Please design the bracket that carries the foot of a lifting strut on a bench-top teaching manipulator. Take the column's front face and the top of the base as datums.

- The strut's pivot lies 55 mm in front of the face and 38 mm above the base, level and parallel to the face.
- The strut's foot is a drum 21.5 mm in diameter and 17.6 mm wide over its bushes. From 11 mm above the pivot, a 15 mm barrel rises from it.
- The pivot pin is 7.95 mm in diameter, with shoulders 22.4 mm apart; nuts seat on them.
- The column is a 20 mm square aluminium profile. Its middle slot takes M4 hammer nuts, and its corners are solid 7.3 mm either side of the middle.
- A hand wheel turns 84 mm above the base; stay below it.

The strut pushes down with up to 620 N and swings less than 1°. The bracket must not creep down the column. Indoor classroom use, 200 a year.

The thrust acts 55 mm out, so the bracket must resist 620 × 55 = 34 N m as well as sliding. A channel of 2 mm DC01 does both. It is laser-cut, folded over a simple mandrel and powder coated.

The inside is 18 mm: 17.6 for the drum, 0.1 for paint and 0.3 of play. Outside it is 22 mm, inside the pin's shoulders, so the nuts do not squeeze the cheeks. The 8 mm pivot holes are reamed in line after bending.

The web is 45 mm high, with three M4 screws 9, 22 and 37 mm below its top. Pivoting on its lower edge, the top screw takes about 650 N; with only the outer two it would take 900 N. Two 2 mm holes, 14.6 mm apart, take spring pins into the column's solid corners. These carry the thrust in shear, so it does not rest on friction. The holes reach 0.3 mm into the bends, where folding would pull them oval, so they are drilled after bending, not laser-cut.

The cheeks taper to 35 mm high at the nose, whose corners are rounded to 8 mm.

CAD program (build123d, mm):

```python
"""Lower bracket. x = 0 is the column's front face; z = 0 is the bracket's top edge, 52 mm above the base."""

from build123d import *

M4_CLEAR = 4.5
SHEET, BEND_R = 2, 1
NARROW = 18  # between the cheeks
BRACKET_CORNER = 8
LOWER_REACH = 68
LOWER_WEB_H = 45
LOWER_NOSE_H = 35
LOWER_KNEE = 30
LOWER_PIVOT, H_BELOW_TOP = 55, 14
LOWER_SCREWS, LOWER_DOWELS = (9, 22, 37), 30  # below its top edge
DOWEL_D = 2
DOWEL_SPAN = 14.6
BORE = 8


def channel_section(plane, inside, legs):
    """A U bent from sheet; the web's outer face lies on the plane's x axis."""
    with BuildSketch(plane) as section:
        Rectangle(inside + 2 * SHEET, legs, align=(Align.CENTER, Align.MIN))
        fillet(section.vertices().group_by(Axis.Y)[0], BEND_R + SHEET)
        with Locations((0, SHEET)):
            Rectangle(inside, legs, align=(Align.CENTER, Align.MIN), mode=Mode.SUBTRACT)
        fillet([corner for corner in section.vertices() if abs(corner.Y - SHEET) < 1e-6], BEND_R)
    return section.sketch


LOWER_CHEEK = [(0, -LOWER_WEB_H), (SHEET + BEND_R, -LOWER_WEB_H), (LOWER_KNEE, -LOWER_NOSE_H), (LOWER_REACH, -LOWER_NOSE_H), (LOWER_REACH, 0), (0, 0)]
LOWER_PIVOTS = [(LOWER_PIVOT, -H_BELOW_TOP)]
cheek = LOWER_CHEEK
pivots = LOWER_PIVOTS
screws = LOWER_SCREWS
dowels = LOWER_DOWELS

reach, height = max(x for x, z in cheek), -min(z for x, z in cheek)
with BuildPart() as channel:
    extrude(channel_section(Plane((0, 0, 0), (0, 1, 0), (0, 0, -1)), NARROW, reach), amount=height, dir=(0, 0, -1))
    with BuildSketch(Plane.XZ) as outline:
        Polygon(*cheek, align=None)
        fillet(outline.vertices().group_by(Axis.X)[-1], BRACKET_CORNER)
        with Locations(*pivots):
            Circle(BORE / 2, mode=Mode.SUBTRACT)
    extrude(amount=NARROW, both=True, mode=Mode.INTERSECT)
    with BuildSketch(Plane.YZ):
        with Locations(*[(0, -below) for below in screws]):
            Circle(M4_CLEAR / 2)
        with Locations((0, -dowels)), GridLocations(DOWEL_SPAN, 0, 2, 1):
            Circle(DOWEL_D / 2)
    extrude(amount=SHEET + BEND_R, mode=Mode.SUBTRACT)

result = channel.part
```
